A crane arm's brace has two side plates, 100 mm apart inside, with a diagonal at 55° to the level. This part is the upright between them.

Measure from its lower end. Three M16 bolts clamp the side plates at heights of 27, 79 and 784 mm. Each runs in a steel tube, 24 mm outside and 100 long, that takes the clamping force and is welded into this part. On the side toward the pillar, 30 mm from the bolts' line, a roller bracket is held by four M6 screws at 37 and 69 mm, 26 mm either side of the middle. The bracket's 15 mm plate bears on the same face at the very bottom and pushes with 4 kN.

The arm's underside is at 895 mm. Against it, right above this part, lies the tube of another bolt, also 24 mm outside, which reaches down to 871 mm. Build rate: 200 a year, for indoor use.

The rollers' 4 kN goes up the diagonal, and its vertical share, 4 x tan 55° = 5.7 kN, pulls on this post. A 60 x 100 x 6 box section has about 1375 mm² left beside the tube holes and their countersinks, so the stress is only 4 MPa. The section is chosen for its faces: 100 mm fills the gap between the plates, and 60 mm puts the back face 30 mm from the bolts.

So it is S235 box section sawn to 868 mm, which stays 27 mm under the arm and 3 mm under the tube that lies there. Three 24.3 mm holes go right through for the tubes, with 0.3 mm of room to slide them in before welding. The tubes end flush with the faces on which the side plates lie, and plain holes would leave the weld no room: its bead would stand proud and hold the plates off. So each hole has a 90° countersink to 30 mm at both ends, which the weld fills, and the weld is then ground flush. The countersink is 2.85 mm deep, about half the wall, and stays on the face's flat, which is 36 mm wide between the rounded corners. The back wall has four M6 threads. Its 6 mm gives six turns, enough because the bracket's plate pushes on the face directly and leaves the screws little to hold.

CAD program (CadQuery, mm):

```python
"""Brace post."""

import cadquery as cq

ARM_W, BOX_WALL, BOX_R = 100, 6, 12


def four(x, y, middle=(0, 0)):
    return [(middle[0] + i * x, middle[1] + j * y) for i, j in ((1, 1), (-1, 1), (-1, -1), (1, -1))]


POST_W = 60
FOOT_Z, FOOT_T, POST_X, POST_TOP = 1550, 15, 290, 2418
BUSH_HOLE, BUSH_SINK = 24.3, 30  # the weld fills the countersink, and is ground flush
POST_BOLTS = [(POST_X, z) for z in (2334, 1629, 1577)]
FOOT_SCREWS = four(26, 16, (0, 38))


def box_section(w, h, length, wall=BOX_WALL, r=BOX_R):
    centered = (True, True, False)
    outer = cq.Workplane("XY").box(w, h, length, centered=centered).edges("|Z").fillet(r)
    inner = cq.Workplane("XY").box(w - 2 * wall, h - 2 * wall, length, centered=centered).edges("|Z").fillet(r - wall)
    return outer.cut(inner)


part = box_section(POST_W, ARM_W, POST_TOP - FOOT_Z)

for side in (-1, 1):  # the tubes' holes, countersunk from both faces
    face = cq.Plane(origin=(0, side * ARM_W / 2, 0), xDir=(-side, 0, 0), normal=(0, side, 0))
    part = (
        part.copyWorkplane(cq.Workplane(face))
        .pushPoints([(0, z - FOOT_Z) for _, z in POST_BOLTS])
        .cskHole(BUSH_HOLE, BUSH_SINK, 90, depth=ARM_W / 2)
    )

part = (
    part.copyWorkplane(cq.Workplane("YZ", origin=(2 * BOX_WALL - POST_W / 2, 0, 0)))
    .pushPoints([(y, z + FOOT_T) for y, z in FOOT_SCREWS])
    .hole(6, 2 * BOX_WALL)
)

result = part
```
